Once a month the owner of a self-emptying robot vacuum pulls the dirt bin sideways out of the base and slides it back. At the end of the slide, the bin's air outlet must seal against the port of the filter box. Sizes count from the port's lower left corner.

- Port: 20 wide, 22 high, corners of 2 mm, in the flat side of the filter box. The flat ends at the port's left edge; from there the box rounds off with a radius of 8 mm.
- Bin's side: parallel to it, 3.6 mm away when the bin is home. Its opening is 20 wide and starts at height 0.5.
- Above that opening lies the bin's lid. Its edge spans heights 22.5 to 24.5 and is set back a further 0.3 mm. Under it, flush with that edge, lies the lid's own foam gasket, on the rim of the bin's wall at height 20.4; over the opening it hangs down to 19.5.
- The bin approaches square to the port. Its end position may vary by half a millimetre.
- Under suction, no dust may get past.
- Needed: 200,000 a year.

The bin arrives face on, so a face seal suits: nothing rubs as it slides. With half a millimetre of play, the seal needs depth, and foam die-cut from sheet gives that cheaply.

It is 5 mm thick. At a gap of 3.6 mm it is squeezed by 1.4 mm, or 28 per cent, and if the bin stops half a millimetre short, 0.9 mm remain. A 3 mm sheet would not even reach across.

The hole matches the port, 20 x 22 mm with 2 mm corners. Round it runs a band 4 mm wide, so the piece is 28 x 30 mm with 3 mm corners. The top band matters most, because there it meets the lid's edge and not the bin's wall. It covers that edge fully, with 1.1 mm of squeeze, or 0.6 mm if the bin stops half a millimetre short. That is the joint's weakest stretch, and its left end is the weakest spot.

For the left band lies on the box's rounding, which falls away by 1.1 mm under the band's outer edge. With the bin half a millimetre short, the band still touches the bin's wall over 3.7 mm of its width, and the lid's edge over 3 mm. It must be pressed down round that curve when it is stuck on. Just under the lid, both side bands cross the edge of the lid's gasket, foam on foam.

An adhesive back fixes it to the filter box, which stays put, so the seal isn't handled with the bin.

The model, in CadQuery:

```python
"""Outlet gasket. Flat as cut: x across the port, y up, adhesive back at z = 0. The port's lower left corner is at x = -32, y = 253."""

import cadquery as cq

PORT_GASKET_T = 5
OUTLET_Y, OUTLET_Z = (-32, -12), (253, 275)


def block(x0, x1, y0, y1, height, corner):
    return (
        cq.Workplane("XY", origin=((x0 + x1) / 2, (y0 + y1) / 2, 0))
        .rect(x1 - x0, y1 - y0)
        .extrude(height)
        .edges("|Z")
        .fillet(corner)
    )


gasket = block(OUTLET_Y[0] - 4, OUTLET_Y[1] + 4, OUTLET_Z[0] - 4, OUTLET_Z[1] + 4, PORT_GASKET_T, 3).cut(
    block(*OUTLET_Y, *OUTLET_Z, PORT_GASKET_T, 2)
)

result = gasket
```
